Fixed slot sensors read a moving table's position by a blade that it carries through their 5 mm forks at up to 500 mm/s. From the table's front side, its middle and its top face, the forks are centred 19.25 mm out and open from 17.6 to 26.8 mm below the top; the table has M3 threads at x = ±3.5, 11.5 mm below the top, which a hex key reaches only from the front. With the table at home, beams stand 20 mm outward, 1 mm inward and 157.5 mm inward of its middle: the middle one must be covered, the inner one must trip within 1 mm after the 150 mm stroke, and the outer one before 15 mm of overrun. Nothing may rise above the table's top, and 300 are made yearly.

The width follows from the inner beam. A 14 mm blade trips it at 157.5 - 7 = 150.5 mm, and the outer one at 20 - 7 = 13 mm. At home it still covers the middle beam.

The flag is laser-cut from 1 mm stainless 304 and bent twice with 1 mm inner radii. A 13 mm leg lies on the table, the bridge carries the blade out to the forks' centre, and the blade hangs 20.5 mm. It dips 6.4 mm into the forks, stays 2.8 mm above their floor and has 2 mm of air on each side.

The bridge lies 3.5 mm below the table's top, clear of anything mounted there.

The blade hangs in front of its own screws. Two 4 mm holes in it let the hex key through; they sit above the forks, so they pass no light to the sensors.

CAD program (CadQuery, mm):

```python
"""Flag. Its origin is on the table's side, level with the flag's own top and 3.5 below the table's; the blade hangs in the sensors' forks."""

import cadquery as cq

m3_clear = 3.4
body_w = 140
side_y = body_w / 2
table_w = 120
track_w = 18.5
flag_w, flag_t, flag_bend_r = 14, 1, 1
flag_leg = 13
flag_blade = 20.5
flag_screw_drop = 8
flag_screw_x = 3.5
flag_access_d = 4
track_y = -side_y - track_w / 2
flag_reach = -track_y - table_w / 2 + flag_t / 2

outer, inner = flag_bend_r + flag_t, flag_bend_r
flag = (
    cq.Workplane("YZ")
    .moveTo(0, -flag_leg)
    .lineTo(0, -outer)
    .tangentArcPoint((-outer, 0), relative=False)
    .lineTo(outer - flag_reach, 0)
    .tangentArcPoint((-flag_reach, -outer), relative=False)
    .lineTo(-flag_reach, -flag_blade)
    .lineTo(flag_t - flag_reach, -flag_blade)
    .lineTo(flag_t - flag_reach, -flag_t - inner)
    .tangentArcPoint((flag_t - flag_reach + inner, -flag_t), relative=False)
    .lineTo(-flag_t - inner, -flag_t)
    .tangentArcPoint((-flag_t, -flag_t - inner), relative=False)
    .lineTo(-flag_t, -flag_leg)
    .close()
    .extrude(flag_w / 2, both=True)
)

# Screw holes in the leg, and holes for the key in the blade
for y, d in ((0, m3_clear), (flag_t - flag_reach, flag_access_d)):
    holes = (
        cq.Workplane("XZ", origin=(0, y, 0))
        .pushPoints([(-flag_screw_x, -flag_screw_drop), (flag_screw_x, -flag_screw_drop)])
        .circle(d / 2)
        .extrude(flag_t)
    )
    flag = flag.cut(holes)

result = flag
```
